This piece joins a turning hollow neck to the instrument head above it, outdoors by the sea. The neck ends in a flat shoulder 45 mm across with a 21.96 mm spigot that runs on upward into the head. The shoulder has six M4 threads on a 34 mm circle, at 0, 60, 120 degrees and so on, and a 4 mm dowel hole on the same circle at 90 degrees. The head's flat floor has a 22 mm hole for the spigot, six 5.5 mm holes on a 78 mm circle at the same angles, and a 4 mm dowel hole on that circle at 90 degrees. Head and load weigh 12 kg; a storm adds about 12 N m of tilt, and the drive up to 16 N m of twist. 30 are needed a year.

Two bolt circles have to be joined, 34 and 78 mm, with the upper face left flat for the floor. The inner screws are therefore sunk 5 mm, for heads 4 mm high, and the middle is 12 mm thick so that 7 mm remains under them.

Further out, 6 mm is enough. The step is at 62 mm diameter, which leaves over 3 mm beside an M5 nut on the 78 mm circle. The rim of 96 mm carries the nuts fully.

A 22 mm bore centres the flange on the spigot. Pressed dowels fix the angle at both joints. If the inner one took all the twist, it would see 16 N m / 17 mm = 940 N, or 75 MPa in shear.

303 stainless cuts easily, though in salt air it pits sooner than 304. Seat, bore and rim are turned in one chucking, so they run true; all holes are then cut in one set-up.

CAD program (build123d, mm):

```python
"""Neck flange, upright on the neck's axis: the neck's shoulder lies at z = 151, the underside of the head's floor at z = 163."""

import math
from build123d import *

CLEAR = {2: 2.4, 2.5: 2.9, 3: 3.4, 4: 4.5, 5: 5.5, 6: 6.6}
HEAD_D = {2: 3.8, 2.5: 4.5, 3: 5.5, 4: 7, 5: 8.5, 6: 10}
DOWEL, PRESS = 4, 0.02  # the pins are m6; their through holes are reamed 0.02 under size to hold them
NECK_FLANGE_D = 96
NECK_FLANGE_T = 6
NECK_TOP = 163
NECK_PILOT = 22
NECK_BOLT_R = 39
NECK_SEAT, NECK_HUB_D, NECK_SCREW_R, NECK_SINK = 151, 62, 17, 5  # six sunk screws and a dowel hold the flange on the neck's shoulder
NECK_FLANGE = [(NECK_PILOT, NECK_SEAT, 0.8), (NECK_HUB_D, NECK_SEAT, 1), (NECK_HUB_D, NECK_TOP - NECK_FLANGE_T), (NECK_FLANGE_D, NECK_TOP - NECK_FLANGE_T, 0.5),
               (NECK_FLANGE_D, NECK_TOP, 0.5), (NECK_PILOT, NECK_TOP, 0.3)]
DOWN = (Align.CENTER, Align.CENTER, Align.MAX)


def polar(r, angle):
    return r * math.cos(math.radians(angle)), r * math.sin(math.radians(angle))


def ring_of(r, count, start=0):
    return [polar(r, start + 360 * k / count) for k in range(count)]


def on(side, level, points):
    """Places on the face that looks toward side ("+X" ... "-Z"); points give the two other coordinates in their order."""
    k, sign = "XYZ".index(side[1]), int(side[0] + "1")
    normal = [sign * (i == k) for i in range(3)]
    return [Plane((*p[:k], level, *p[k:]), x_dir=(k != 0, k == 0, 0), z_dir=normal).location for p in points]


def drill(places, d, depth):
    with Locations(*places):
        Cylinder(d / 2, depth, align=DOWN, mode=Mode.SUBTRACT)


def counterbore(places, m, sink, depth):
    drill(places, CLEAR[m], depth)
    drill(places, HEAD_D[m] + 1, sink)


def outline(corners, plane=Plane.XY):
    """A sketch through corners (u, v) or (u, v, radius)."""
    points = [c[:2] for c in corners]
    if sum(a[0] * b[1] - a[1] * b[0] for a, b in zip(points, points[1:] + points[:1])) < 0:
        points.reverse()
    with BuildSketch(plane) as sketch:
        Polygon(*points, align=None)
        for u, v, r in (c for c in corners if len(c) == 3):
            fillet(sketch.vertices().sort_by_distance((u, v, 0))[0], r)
    return sketch.sketch


def contour(profile):
    """(radius, z) points of a turned section that is given as (diameter, z) or (diameter, z, chamfer)."""
    corners, points = [Vector(p[0] / 2, p[1]) for p in profile], []
    for k, p in enumerate(profile):
        here, beside = corners[k], (corners[k - 1], corners[(k + 1) % len(profile)])
        points += [here + (other - here).normalized() * p[2] for other in beside] if len(p) == 3 else [here]
    return [(p.X, p.Y) for p in points]


def half_section(profile):
    return outline(contour(profile), Plane.XZ)


NECK_BOLTS, NECK_DOWEL = ring_of(NECK_BOLT_R, 6), [(0, NECK_BOLT_R)]
NECK_SCREWS, NECK_PIN = ring_of(NECK_SCREW_R, 6), [(0, NECK_SCREW_R)]

with BuildPart() as flange:
    revolve(half_section(NECK_FLANGE), Axis.Z)
    counterbore(on("+Z", NECK_TOP, NECK_SCREWS), 4, NECK_SINK, NECK_TOP - NECK_SEAT)
    drill(on("+Z", NECK_TOP, NECK_BOLTS), CLEAR[5], NECK_FLANGE_T)
    drill(on("+Z", NECK_TOP, NECK_DOWEL + NECK_PIN), DOWEL - PRESS, NECK_TOP - NECK_SEAT)

result = flange.part
```
